Needed: 200,000 worms a year for a folding corkscrew. Each screws into corks 38 to 49 mm long in an 18.5 mm bore, and folds away under the handle. Datum: the worm's pivot, with its axis along +X.

- Pivot: a 3 mm pin between two plates 2.06 mm apart.
- A sprung pad bears 2.5 mm from the pivot and can lift 0.65 mm. With it the worm must click shut and again at 90°.
- Pull: 400 N along the axis, without a permanent bend.
- Crooked start: 25 N sideways at the point.
- Folded, it lies in a channel 9.2 mm wide inside, from 22 to 40 mm from the pivot. The handle allows 70 mm of length.
- Wine, cork and washing by hand, 1,000 bottles.

The root has to be flat and the rest round. I weld 5 x 2 mm flat wire to 2.6 mm round wire, both 420 stainless, because forging so long a shank from the thin wire takes many blows. The whole is hardened to 50 HRC, ground and polished.

The root is a square end with 0.6 mm cut corners. Its flats lie 2.5 mm from the pivot and give the two clicks; the corners lift the pad 0.64 mm.

The coil is 8.6 mm across with 9 mm pitch, 4.4 turns and a right-hand lead, and fits the channel with 0.3 mm each side. The point lies 63 mm from the pivot and is ground to four facets.

The lead is right-hand because people turn a corkscrew clockwise: a left-hand coil enters a cork only when turned anticlockwise.

Sideways load gives 25 x 47.3/1.73 = 685 MPa where the wire starts. The neck therefore runs out on a 4 mm radius, and two bends of 2.6 mm radius lead into the coil. There I estimate 1,140 MPa at 400 N, against about 1,400 at yield, still to be tested.

The model, in CadQuery:

```python
"""Worm."""

import math

import cadquery as cq

TOOL_T = 2
WIRE, COIL_R, PITCH, TURNS = 2.6, 3, 9, 4.37
SHANK_W, SHANK_L = 5, 13  # flat wire, upset-welded to the coil's wire instead of forged from it
NECK_END, NECK_R = 16, 4  # the shank runs out into the wire on this radius all round, so that no notch lies where the worm bends most
COIL_AT, COIL_PHASE = 22.2, 120
LEAD_R, LEAD_IN = WIRE, (1.5, 3.8)  # two round bends lead from the neck into the coil: their radius, and how far their corners lie from each
POINT_L, POINT_BASE, POINT_TIP, POINT_RATIO = 4.2, 1.7, 0.1, 1.4  # a short spear of four ground facets instead of a cone
POINT_IN = 1.1  # the tip leans in from the tangent, and ends level with the coil's outside
ROOT_FLAT, ROOT_CUT = SHANK_W / 2, 0.6  # a square root with cut corners: its flats click shut and square to the handle
HANDLE_RIVET = (3, 2.2, 4, 1.1, 0.7, 0.3)
RUNNING = 0.1
TANG_HOLE = HANDLE_RIVET[0] + RUNNING


def coil_line():
    """The centre line of the coil, which is right-handed, to enter a cork when turned clockwise."""
    helix = cq.Wire.makeHelix(
        PITCH, PITCH * TURNS, COIL_R, cq.Vector(COIL_AT, 0, 0), cq.Vector(1, 0, 0)
    )
    return helix.moved(cq.Location((0, 0, 0), (1, 0, 0), -COIL_PHASE))


def coil_end():
    """Z runs on along the wire, X points away from the worm's axis."""
    line = coil_line()
    end = line.positionAt(1)
    return cq.Plane(end, cq.Vector(0, end.y, end.z), line.tangentAt(1))


def facets(half):
    """The corners of the point's section."""
    return [(POINT_RATIO * half, 0), (0, half), (-POINT_RATIO * half, 0), (0, -half)]


coil = coil_line()
start = coil.positionAt(0)
lead = cq.Wire.makePolygon(
    [
        cq.Vector(NECK_END, 0, 0),
        cq.Vector(NECK_END + LEAD_IN[0], 0, 0),
        start - coil.tangentAt(0) * LEAD_IN[1],
        start,
    ]
).fillet(LEAD_R)

point = (
    cq.Workplane(coil_end())
    .polyline(facets(POINT_BASE)).close()
    .workplane(offset=POINT_L)
    .center(-POINT_IN, 0)
    .polyline(facets(POINT_TIP)).close()
    .loft()
    .intersect(cq.Workplane(coil_end()).circle(WIRE / 2).extrude(POINT_L, both=True))
)

worm = (
    cq.Workplane("XY")
    .box(ROOT_FLAT + NECK_END, SHANK_W, 2 * WIRE, centered=(False, True, True))
    .translate((-ROOT_FLAT, 0, 0))
    .edges("|Z and <X")
    .chamfer(ROOT_CUT)
    .cut(cq.Workplane("XY").circle(TANG_HOLE / 2).extrude(2 * WIRE, both=True))
)

# the flats
ramp = math.radians(45)
flat = (
    cq.Workplane("XZ")
    .moveTo(-SHANK_W, TOOL_T / 2)
    .lineTo(SHANK_L, TOOL_T / 2)
    .tangentArcPoint((NECK_R * math.sin(ramp), NECK_R * (1 - math.cos(ramp))))
    .lineTo(NECK_END, SHANK_W)
    .lineTo(-SHANK_W, SHANK_W)
    .close()
    .extrude(SHANK_W, both=True)
)
worm = worm.cut(flat).cut(flat.mirror("XY"))

# the neck
neck_mid, neck_end = (
    (NECK_END - NECK_R * math.sin(a), WIRE / 2 + NECK_R * (1 - math.cos(a)))
    for a in (math.radians(30), math.radians(60))
)
neck = (
    cq.Workplane("XY")
    .moveTo(NECK_END, WIRE / 2)
    .threePointArc(neck_mid, neck_end)
    .lineTo(NECK_END, SHANK_W)
    .close()
    .revolve(360, (0, 0, 0), (1, 0, 0))
)
worm = worm.cut(neck)

for path in (lead, coil):
    section = cq.Plane(path.positionAt(0), None, path.tangentAt(0))
    worm = worm.union(
        cq.Workplane(section)
        .circle(WIRE / 2)
        .sweep(path, isFrenet=path is coil, transition="transformed")
    )

result = worm.union(point)
```
